This part insulates one slot of a motor's stator from the coil side in it. The motor runs from a 200 V three-phase amplifier and is insulated to class F.

The core is 76 mm long, with 24 slots. Each slot lies between parallel-sided teeth 4 mm wide, runs from radius 47.5 to 64 mm, and has bottom corners of 5.6 mm radius. It opens to the bore through a 2.4 mm mouth. After winding, a cupped closing strip is pushed in along the mouth; its legs reach out to radius 51.5 mm and lie against the inside of your part. The coil runs straight for 1.5 mm beyond each end of the core before it bends away. Everything is varnished at the end. Yearly need: 480,000.

The film has to cover three sides of the slot and leave the mouth free for the wires. I use 0.25 mm polyester laminate of class F, die cut as a flat blank and folded hot to the slot's shape, so it lies against the teeth and takes little room from the copper.

Its edges stop at radius 47.8 mm, just behind the slot's shoulders. The closing strip's legs then overlap it by about 3 mm on each side, and no straight path is left from wire to tooth.

The liner is 82 mm long and stands 3 mm out of the core at each end. That is 1.5 mm past the point where the coil starts to bend, so the wire cannot touch the sharp edge of the end sheet. The slot traps the liner and varnish fixes it; it needs no cuffs or tabs.

The model, in CadQuery:

```python
"""Slot liner."""

from math import cos, radians, sin, tan
import cadquery as cq

CORE_L = 76
SLOTS = 24
TOOTH = 4
SLOT_TO = 64
FILM, LINER_FROM, LINER_OUT = 0.25, 47.8, 3


def slope(angle):
    return tan(radians(angle))


SLOT_PITCH = 360 / SLOTS
SLOT_CENTRE = (SLOT_TO + TOOTH / 2) / (1 + sin(radians(SLOT_PITCH / 2)))  # of a slot's round bottom
SLOT_CORNER = SLOT_TO - SLOT_CENTRE - 0.02


def slot_half(radius, inset=0.0):
    """Half the width of a slot between its parallel teeth."""
    return radius * slope(SLOT_PITCH / 2) - (TOOTH / 2 + inset) / cos(radians(SLOT_PITCH / 2))


def slot_lining(inset, start=LINER_FROM):
    end = SLOT_TO - inset
    y0, y1 = slot_half(start, inset), slot_half(end, inset)
    return (
        cq.Sketch()
        .polygon([(start, -y0), (end, -y1), (end, y1), (start, y0), (start, -y0)])
        .vertices(">X")
        .fillet(SLOT_CORNER - inset)
    )


length = CORE_L + 2 * LINER_OUT
base = cq.Workplane("XY", origin=(0, 0, -LINER_OUT))
bore = base.placeSketch(slot_lining(FILM, LINER_FROM - 1)).extrude(length)
liner = base.placeSketch(slot_lining(0)).extrude(length).cut(bore)

result = liner
```
